- The last gear of a robot vacuum's roller drive; it carries the torque out of the gear case to the roller.
- Datum: the gear's axis at the case's outer face; z points into the case, mm.
- Bearing: 8 × 16 × 5, from z −3 to 2.
- Driving pinion: module 0.8, 14 teeth, 20°, shift +0.3, from z 2.5 to 8.5, 17.6 from the axis.
- A 40-tooth wheel on the pinion's shaft starts at z 8.5 and passes within 1.1 of this gear's axis.
- Roller: starts at z −5 with a hexagonal socket, 6.85 across flats, at least 10 deep. The owner slides it off by at most 6.4.
- Ratio to the pinion 30:14; 1,100 rpm, 0.06 N·m running, 0.3 N·m when jammed.
- Some fine dust, no oil.
- Yearly need: 100,000.

A neighbouring wheel sweeps almost over the axis at z 8.5, so no shaft end can stand above the teeth. Gear and shaft are therefore one piece, held by the bearing on one side only.

Acetal runs dry against another gear, and a mould forms teeth, seat and hexagon together. The 30 teeth are 5.5 mm wide. A jam puts 0.3 N·m / 12 mm = 25 N on them, about 17 MPa at the root.

The seat is 8.08 mm for a press fit in the 8 mm ring, against a 10 mm shoulder. The hexagon is 6.6 mm across flats, 7.6 over its corners, so it passes through the bearing. It ends at z −11, which gives 6 mm of overlap, lead-ins included, and the roller comes free within its 6.4 mm slide.

The seat's lead-in narrows to 7.7 mm where the hexagon begins, which still enters the 8 mm ring. If it narrowed to 7.4 mm, the hexagon's six corners would stand out by 0.1 mm and catch in the mould.

A recess leaves a 2.5 mm web, and a blind core hollows the shaft, so thick sections do not sink.

CAD program (CadQuery, mm):

```python
"""Roller gear."""

import math
import cadquery as cq

WALL = 2
DRAFT, DEEP = 1, 0.6  # degrees, on low and on deep walls
LEAD_IN = 0.4
ROLLER_GEAR = (0.8, 30, 5.5)
SHIFT, BACKLASH = -0.3, 0.16  # in modules
HEX_AF, HEX_Z = 6.6, (-11, -3.5)
BEARING_Z = -3  # a 688 bearing, 8 x 16 x 5
ROLLER_GEAR_Z = 2.6


def polar(r, angle):
    return r * math.cos(math.radians(angle)), r * math.sin(math.radians(angle))


def facing_down(z):
    """A workplane at height z that extrudes downwards."""
    return cq.Workplane(cq.Plane((0, 0, z), (1, 0, 0), (0, 0, -1)))


def toothed(module, teeth, width, z):
    """Involute teeth of 20 degrees, one of them on +x."""
    alpha = math.radians(20)
    base, tip = module * teeth / 2 * math.cos(alpha), module * (teeth / 2 + 1 + SHIFT)
    root = tip - 2.25 * module
    pitch = 360 / teeth

    def involute(a):
        return math.tan(a) - a

    def half(r):
        """Half the angle that a tooth takes up at radius r."""
        thickness = (math.pi / 2 + 2 * SHIFT * math.tan(alpha) - BACKLASH / 2) / teeth
        return math.degrees(thickness + involute(alpha) - involute(math.acos(min(base / r, 1))))

    middle = (base + tip) / 2
    profile = cq.Workplane("XY", origin=(0, 0, z)).moveTo(*polar(root, half(root) - pitch))
    for a in (k * pitch for k in range(teeth)):
        profile = (
            profile.lineTo(*polar(root, a - half(root)))
            .lineTo(*polar(base, a - half(base)))
            .threePointArc(polar(middle, a - half(middle)), polar(tip, a - half(tip)))
            .lineTo(*polar(tip, a + half(tip)))
            .threePointArc(polar(middle, a + half(middle)), polar(base, a + half(base)))
            .lineTo(*polar(root, a + half(root)))
        )
    return profile.close().extrude(width)


def output_shaft(top):
    """A shoulder for the bearing's inner ring, its seat, and the hexagon that drives."""
    shoulder = facing_down(top).circle(10 / 2).extrude(top - WALL, taper=DEEP)
    # the lead-in ends just outside the hexagon's corners, which would catch in the mould
    seat = (
        cq.Workplane("XZ")
        .polyline([(0, WALL), (4.04, WALL), (4.04, BEARING_Z), (3.85, HEX_Z[1]), (0, HEX_Z[1])])
        .close()
        .revolve(360, (0, 0, 0), (0, 1, 0))
    )
    hexagon = (
        facing_down(HEX_Z[1])
        .polygon(6, HEX_AF / math.cos(math.radians(30)))
        .extrude(HEX_Z[1] - HEX_Z[0], taper=DEEP)
        .faces("<Z")
        .chamfer(LEAD_IN)
    )
    return shoulder.union(seat).union(hexagon)


top = ROLLER_GEAR_Z + ROLLER_GEAR[2]
recess = facing_down(top).circle(17 / 2).extrude(top - (ROLLER_GEAR_Z + 2.5), taper=DRAFT)
bore = facing_down(top).circle(3.8 / 2).extrude(top - (HEX_Z[0] + 1.5), taper=DEEP)

result = (
    toothed(*ROLLER_GEAR, ROLLER_GEAR_Z)
    .union(output_shaft(ROLLER_GEAR_Z))
    .cut(recess)
    .cut(bore)
)
```
